- Leads four wires out through the side of a motor's cast rear cap without chafing.
- Datum: motor axis for heights, the stator's rear face for depth. The cap's wall lies between 26.4 and 28.5 mm from the axis.
- Notch in the wall: 8.5 mm wide at the stator, narrowing 2° a side, 8.1 mm deep, R1 in its corners. The stator closes the open end. The cap is 10.5 mm deep.
- Wires: Ø1.3. Inside they lie in a row 5.7 mm wide, its middle 5.8 mm from the stator's rear face; outside they leave as a bundle.
- A circuit board's edge stands 24.6 mm from the axis. Under the wires a plastic wall stands 5.1 mm high on the stator, and its outside is 25.1 mm from the axis.
- The grommet is slid along the wires before the cap goes on, and must not pull out afterwards.
- IP40 is wanted. Indoors, warm metal.
- Quantity: 20,000 a year.

A soft part that is squeezed into the notch needs no fastener. EPDM stands the warmth and is compression moulded, with a side core for the hole.

The neck follows the notch but is 0.5 mm wider on each side, so the casting grips it. Outside, a 13 × 10 mm top, 1 mm thick, covers the notch's edges. Inside, a lip 11 mm wide and 1.1 mm thick overlaps the wall by 1.25 mm a side and stops it pulling out. The lip ends 25.1 mm from the axis, 0.5 mm off the board and just touching the plastic wall.

The hole is Ø3 on top and widens to 6.2 × 4 mm below, so the row of wires gathers into a bundle without a sharp bend. At the narrowest places about 1.9 mm of rubber is left on each side of it, and 0.8 mm toward the notch's floor. Four Ø1.3 wires don't fill a Ø4 hole: a 1 mm probe could pass, and IP40 would be missed. The four wires bundle to 1.3 × (1 + √2) = 3.14 mm, so at Ø3 the rubber grips them, and the gaps left between them, about 0.54 mm, keep the probe out.

The part in CadQuery (millimetres):

```python
"""Grommet: a top, a neck that the notch squeezes, and a lip inside the wall.

Z is the motor's axis, with z = 0 on the stator's rear face, and +Y points out through the wall.
"""

from math import radians, tan
import cadquery as cq

FRAME = 57
INNER_DRAFT = 2
CAST_FILLET = 1
LEAD_IN = 0.3
GROMMET_TOP = (13, 10)
GROMMET_TOP_HEIGHT = 1
GROMMET_R = 1
GROMMET_HOLE = 3  # on top, where it grips the leads' bundle of 3.14
GROMMET_HOLE_BELOW, GROMMET_HOLE_BELOW_AT = (6.2, 4), 5.3
GROMMET_LIP_WIDTH, GROMMET_LIP, GROMMET_LIP_AT = 11, 1.1, 25.1
GROMMET_SQUEEZE = 0.5  # on each side of the neck
NOTCH_WIDTH, NOTCH_DEPTH = 8.5, 8.1


def slope(degrees):
    return tan(radians(degrees))


def notch_outline(wider=0):
    """The grommet's notch seen from above: it opens to the stator at z = 0."""
    side, taper = NOTCH_WIDTH / 2 + wider, slope(INNER_DRAFT)
    return (
        cq.Sketch()
        .polygon([(-side, 0), (side, 0), (side - NOTCH_DEPTH * taper, NOTCH_DEPTH),
                  (NOTCH_DEPTH * taper - side, NOTCH_DEPTH), (-side, 0)])
        .vertices(">Y")
        .fillet(CAST_FILLET)
    )


def grommet_hole():
    """Round on top, and wider below, where the four leads spread into a row."""
    height = FRAME / 2 + GROMMET_TOP_HEIGHT
    return (
        cq.Workplane("XZ", origin=(0, height, 0))
        .moveTo(0, GROMMET_TOP[1] / 2)
        .ellipse(GROMMET_HOLE / 2, GROMMET_HOLE / 2)
        .workplane(offset=height - GROMMET_LIP_AT)
        .moveTo(0, GROMMET_HOLE_BELOW_AT)
        .ellipse(GROMMET_HOLE_BELOW[0] / 2, GROMMET_HOLE_BELOW[1] / 2)
        .loft()
    )


top, middle = FRAME / 2, GROMMET_TOP[1] / 2
grommet = (
    cq.Workplane("XZ", origin=(0, top, middle))
    .rect(*GROMMET_TOP)
    .extrude(-GROMMET_TOP_HEIGHT)
    .edges("|Y")
    .fillet(GROMMET_R)
    .faces(">Y")
    .edges()
    .fillet(LEAD_IN)
)
neck = (
    cq.Workplane("XZ", origin=(0, top, 0))
    .placeSketch(notch_outline(wider=GROMMET_SQUEEZE))
    .extrude(top - GROMMET_LIP_AT)
)
lip_depth = NOTCH_DEPTH - CAST_FILLET
lip = (
    cq.Workplane("XZ", origin=(0, GROMMET_LIP_AT, lip_depth / 2))
    .rect(GROMMET_LIP_WIDTH, lip_depth)
    .extrude(-GROMMET_LIP)
)

result = grommet.union(neck).union(lip).cut(grommet_hole())
```
